- One of two folding blades of a drone propeller that turns clockwise seen from above.
- Pivot: an upright 8 mm shoulder bolt, 38 mm from the shaft. A bronze bush, 10 mm outside and 7.5 long, is pressed into the blade.
- 16 mm washers bear above and below, with 7.8 mm between them. Disc springs press the upper one down with 140 N and take up play.
- Two hub posts, 11 mm across, stand 21 mm inboard of the pivot and 18.3 mm to either side. They must stop the blade about 100° each way.
- Seen from above, the next propeller's disc comes within 424 mm of this propeller's centre.
- Lift: 66 N per blade at 3,230 rpm.
- Rain, dust, pesticide; knocks during handling.
- 120,000 a year.

I mould the blade in glass-filled nylon, parted along its chords and filled from the root. Laid-up carbon would be stiffer, but too slow at 120,000 a year.

The tip lies 381 mm from the pivot, which makes an 838 mm propeller and leaves about 5 mm to the next. Seen from above, the blade is 79 mm wide at most and 27 at the tip. Pitch falls from 19° to 7°, so the outer two thirds advance about 300 to 330 mm a turn.

The blade weighs about 87 g, centred 192 mm from the shaft, so it pulls with 1.9 kN. A 30 mm eye, at least 20 × 6.4 mm net across the bush, keeps that near 15 MPa. Lift is small beside this pull: the blade leans up about 2° and the pull relieves the neck. Its fatigue life is still to be tested.

A 24 mm neck meets the posts at 100°. Edges are 0.9 mm thick, so they fill and survive knocks.

The part in CadQuery (millimetres):

```python
"""Blade left."""

import math
import cadquery as cq

ROOT_T = 7.8
NECK_HALF = 12
BLADE_EYE = 15
EYE_T = 6.4
BLADE_BUSH_D = 10
BLADE_ROWS = [(18, -11, 11, 6, 0), (32, -15, 14, 6.2, 3), (50, -27, 16, 6, 14), (72, -47, 20, 5.6, 19), (96, -56, 23, 4.7, 19),
              (135, -53, 23, 4.4, 16), (200, -43, 21, 4, 12), (245, -35.5, 19.5, 3.6, 10.5), (285, -29, 18, 3.2, 9), (345, -20, 15, 2.6, 7), (381, -14, 13, 2.2, 7)]
BLADE_EDGE, BLADE_SKIN = 0.9, [(0, 0, 0), (0.28, 1.9, 0.038), (0.64, 0.65, 0.042), (1, 0, 0)]  # control points: share of the chord, of the thickness, camber
LIMITER_GRIP = 0.1


def tan(degrees):
    return math.tan(math.radians(degrees))


def along(half):
    """Corners of an outline that is symmetric about y = 0."""
    return [*half, *((c[0], -c[1], *c[2:]) for c in reversed(half))]


def outline(corners, inset=0, z=0):
    """The wire at height z inside counter-clockwise corners (x, y, radius), moved in by inset."""
    points, arcs = [cq.Vector(x, y, z) for x, y, _ in corners], []
    for k, (_, _, radius) in enumerate(corners):
        u = (points[k] - points[k - 1]).normalized()
        v = (points[(k + 1) % len(points)] - points[k]).normalized()
        turn = math.atan2(u.cross(v).z, u.dot(v))
        inward = cq.Vector(-u.y - v.y, u.x + v.x, 0).normalized()
        tip = points[k] + inward * (inset / math.cos(turn / 2))
        r = radius - math.copysign(inset, turn)
        reach = r * math.tan(abs(turn) / 2)
        arcs.append((tip - u * reach, tip + inward * math.copysign(r / math.cos(turn / 2) - r, turn), tip + v * reach))
    edges = []
    for arc, following in zip(arcs, [*arcs[1:], arcs[0]]):
        edges.append(cq.Edge.makeThreePointArc(*arc))
        edges.append(cq.Edge.makeLine(arc[-1], following[0]))
    return cq.Wire.assembleEdges(edges)


def drafted(corners, height, draft):
    """The outline raised from z = 0 to height, narrowing by draft."""
    ends = [outline(corners), outline(corners, height * tan(draft), height)]
    return cq.Workplane(obj=cq.Solid.makeLoft(ends, True))


def aerofoil(x, trailing, leading, thickness, pitch):
    """A cambered section with blunt edges."""
    def skin(side):
        points = []
        for f, swell, arch in BLADE_SKIN:
            y, camber = leading + (trailing - leading) * f, arch * (leading - trailing) * min(pitch / 7, 1)
            points.append((y, y * tan(pitch) + camber + side * (BLADE_EDGE + (thickness - BLADE_EDGE) * swell) / 2))
        return points
    top, bottom = skin(1), skin(-1)
    return (
        cq.Workplane("YZ", origin=(x, 0, 0))
        .bezier(top)
        .lineTo(*bottom[-1])
        .bezier(bottom[::-1])
        .close()
        .val()
    )


def make_blade_right():
    blade = cq.Workplane(obj=cq.Solid.makeLoft([aerofoil(*row) for row in BLADE_ROWS]))
    eye = along([(-BLADE_EYE, BLADE_EYE, BLADE_EYE - 0.5), (5, BLADE_EYE, 12), (15, NECK_HALF, 12), (32, NECK_HALF, 3)])[::-1]
    boss = cq.Solid.makeCone(17 / 2, 17 / 2 - ROOT_T / 2 * tan(5), ROOT_T / 2)
    runout = cq.Workplane("XZ").polyline(along([(-20, 5), (19, 5), (33, 0.6)])).close().extrude(20, both=True)
    root = (
        drafted(eye, EYE_T / 2, 1)
        .union(cq.Workplane(obj=boss))
        .mirror("XY", union=True)
        .intersect(runout)  # the root runs out into the aerofoil
        .faces(">Z")
        .workplane(origin=(0, 0, 0))
        .hole(BLADE_BUSH_D - LIMITER_GRIP)
    )
    return blade.union(root)


def make_blade_left():
    return make_blade_right().mirror("XZ")


result = make_blade_left()
```
